Shaft of a direct-drive servo motor, 8,000 rpm, 4.2 Nm peak, either way round. Stations are in mm behind the motor's mounting face; minus is in front.

- Output end: 9 k6, from -20 to 0, for a DIN 6885 key 3 × 3 × 14 centred at -10, with an M3 centre thread. A belt pulls on it with 225 N at -10.
- Ball bearings: 12 × 28 × 8 from 6.5 to 14.5, pushed on from the front; 10 × 26 × 8 from 84.5 to 92.5, pushed on from the rear. Their inner rings turn with the shaft.
- Rotor core: 15 mm bore, from 25.5 to 69.6, pushed on from the rear, with a tab 2.4 mm wide that reaches in to 6.7 mm from the axis. A 2 mm plate with the same bore but no tab lies at each end.
- Encoder: hollow shaft with an 8 mm bore from 97, its floor at 102, drawn on by a central M4 screw.

Yearly need: 20,000.

The belt bends the 9 mm end with 2,250 Nmm at its root, or 31 MPa reversing with each turn, and peak torque adds 29 MPa of shear. With the notch of a step and a keyway I want a tough steel: 42CrMo4, bought quenched and tempered, turned, milled, and ground between centres so that all seats run true.

Diameters fall from the middle to both ends, so everything slides on freely up to the diameter that it grips. From there it is pressed home: the front bearing over 14.5 mm, the front plate over 49.6 mm. A collar, 18 mm across and 3 mm long, ends at 23.5 and stops the front plate. The bearings stop against necks of 15 and 13 mm, on k5 journals.

The core's seat is knurled to 15.04 mm, so core and plates grip. A keyway 2.45 mm wide clocks the core; it runs out at the rear, since the core comes from there.

The output keyway is 1.8 mm deep and P9 tight. The encoder's stub is 7.98 mm, with an M4 thread in its end. Leading edges have 0.4 mm chamfers.

Neither tool nor wheel can leave a sharp inside corner, so the shoulders at 0, 14.5, 20.5, 73.1, 84.5 and 94 have radii of 0.2 mm, which the bearings' 0.3 mm corners clear. At the collar the front plate's square bore edge would ride up on such a radius and stop up to 0.2 mm short, so the core's seat has an undercut there, 0.6 mm wide and 0.3 mm deep. The radius at its root ends 0.08 mm below the plate's bore, and the plate still grips over 1.4 of its 2 mm. The undercut ends at 24.1, just short of the core's keyway, whose round end begins at 24.275.

The model, in CadQuery:

```python
"""Shaft."""

import math
import cadquery as cq

FRONT_BEARING = (12, 28, 8)  # 6001-2RS: bore, outside, width
FRONT_BEARING_Z = 6.5
REAR_BEARING = (10, 26, 8)  # 6000-2RS
REAR_BEARING_Z = 84.5
SHAFT_TAP = (3, 0.5, 9, 11)  # DIN 332 D centre thread
STUB_TAP = (4, 0.7, 8, 10)
TAP_DRILL = {2.5: 2.05, 3: 2.5, 4: 3.3}
DRILL_POINT = 140
SHEET_T, SHEETS = 0.35, 126  # the die adds or drops sheets to hold each pack's height within 0.2
STACK = SHEET_T * SHEETS
STACK_FRONT = 25.5
STACK_END = STACK_FRONT + STACK
END_D, END_L = 9.005, 20
KEY_B, KEY_L, KEY_DEPTH, KEY_Z = 3, 14, 1.8, -10
KEYWAY_B = KEY_B - 0.02  # P9
JOURNAL_GRIP = 0.005  # k5
NECK_D, COLLAR_D, COLLAR_L = 15, 18, 3
CORE_BORE, CORE_GRIP = 15, 0.04  # on a straight knurl, drawn plain
CORE_RELIEF = (0.6, 0.3)  # undercut in the core's seat at the collar, width and depth, so that the plate's square edge seats; it ends short of the keyway
CORE_KEY_W, CORE_KEY_Y = 2.4, 6.7  # a tab in the core's bore
CORE_KEYWAY_W, CORE_KEYWAY_Y = CORE_KEY_W + 0.05, CORE_KEY_Y - 0.1
REAR_NECK_D, STUB_D = 13, 7.98
STUB_FRONT, STUB_END = 94, 102
SHAFT_CHAMFER, CENTRE_SINK = 0.4, 0.6
SHAFT_R = 0.2  # in the shoulders' corners; the bearings' 0.3 corners clear it
PLATE_T = 2
CORE_SEAT_FRONT, CORE_SEAT_END = STACK_FRONT - PLATE_T, STACK_END + PLATE_T + 1.5


def tan(degrees):
    return math.tan(math.radians(degrees))


def half_section(points):
    """A closed outline of (radius, z), to be revolved about z."""
    return cq.Workplane("XZ").polyline(points).close()


def tapped_hole(tap):
    """A blind tapped hole below z = 0, with the drill's point."""
    d, _, thread, drilled = tap
    core = TAP_DRILL[d] / 2
    points = [(0, 0), (d / 2, 0), (d / 2, -thread), (core, -thread), (core, -drilled), (0, -drilled - core / tan(DRILL_POINT / 2))]
    return half_section(points).revolve(360, (0, 0, 0), (0, 1, 0))


def shaft_steps():
    """Each diameter with the station at which it ends, from the output end rearward."""
    return [(END_D, 0), (FRONT_BEARING[0] + JOURNAL_GRIP, FRONT_BEARING_Z + FRONT_BEARING[2]), (NECK_D, CORE_SEAT_FRONT - COLLAR_L), (COLLAR_D, CORE_SEAT_FRONT),
            (CORE_BORE + CORE_GRIP - 2 * CORE_RELIEF[1], CORE_SEAT_FRONT + CORE_RELIEF[0]), (CORE_BORE + CORE_GRIP, CORE_SEAT_END), (REAR_NECK_D, REAR_BEARING_Z), (REAR_BEARING[0] + JOURNAL_GRIP, STUB_FRONT), (STUB_D, STUB_END)]


def circles(body, places):
    """The body's circular edges at the given (diameter, z)."""
    return body.edges("%CIRCLE").filter(lambda e: any(abs(2 * e.radius() - d) + abs(e.Center().z - z) < 0.01 for d, z in places))


steps = shaft_steps()
start = -END_L
outline = [(0, start)]
for d, end in steps:
    outline += [(d / 2, start), (d / 2, end)]
    start = end
outline.append((0, STUB_END))
shaft = half_section(outline).revolve(360, (0, 0, 0), (0, 1, 0))

# a lead-in wherever something is pushed on
leads = [(END_D, -END_L), (FRONT_BEARING[0] + JOURNAL_GRIP, 0), (CORE_BORE + CORE_GRIP, CORE_SEAT_END), (REAR_BEARING[0] + JOURNAL_GRIP, STUB_FRONT), (STUB_D, STUB_END)]
shaft = circles(shaft, leads).chamfer(SHAFT_CHAMFER)

# a radius in every inside corner, before the core's keyway runs out over one
roots = [(min(d, after), end) for (d, end), (after, _) in zip(steps, steps[1:])]
shaft = circles(shaft, roots).fillet(SHAFT_R)

keyway = (
    cq.Workplane(cq.Plane((0, END_D / 2 - KEY_DEPTH, KEY_Z), xDir=(0, 0, 1), normal=(0, 1, 0)))
    .slot2D(KEY_L, KEYWAY_B)
    .extrude(KEY_B)
)
shaft = shaft.cut(keyway)

# the core's keyway runs out at the seat's rear end
core_keyway = (
    cq.Workplane(cq.Plane((0, CORE_KEYWAY_Y, CORE_SEAT_END), xDir=(0, 0, 1), normal=(0, 1, 0)))
    .slot2D(2 * (CORE_SEAT_END - STACK_FRONT) + CORE_KEYWAY_W, CORE_KEYWAY_W)
    .extrude(CORE_KEYWAY_W)
)
shaft = shaft.cut(core_keyway)

# tapped centre holes
for end, turn, tap in ((-END_L, 180, SHAFT_TAP), (STUB_END, 0, STUB_TAP)):
    mouth = tap[0] / 2 + CENTRE_SINK
    sink = half_section([(0, 0), (mouth, 0), (0, -mouth / tan(30))]).revolve(360, (0, 0, 0), (0, 1, 0))
    for tool in (tapped_hole(tap), sink):
        shaft = shaft.cut(tool.rotate((0, 0, 0), (1, 0, 0), turn).translate((0, 0, end)))

result = shaft
```
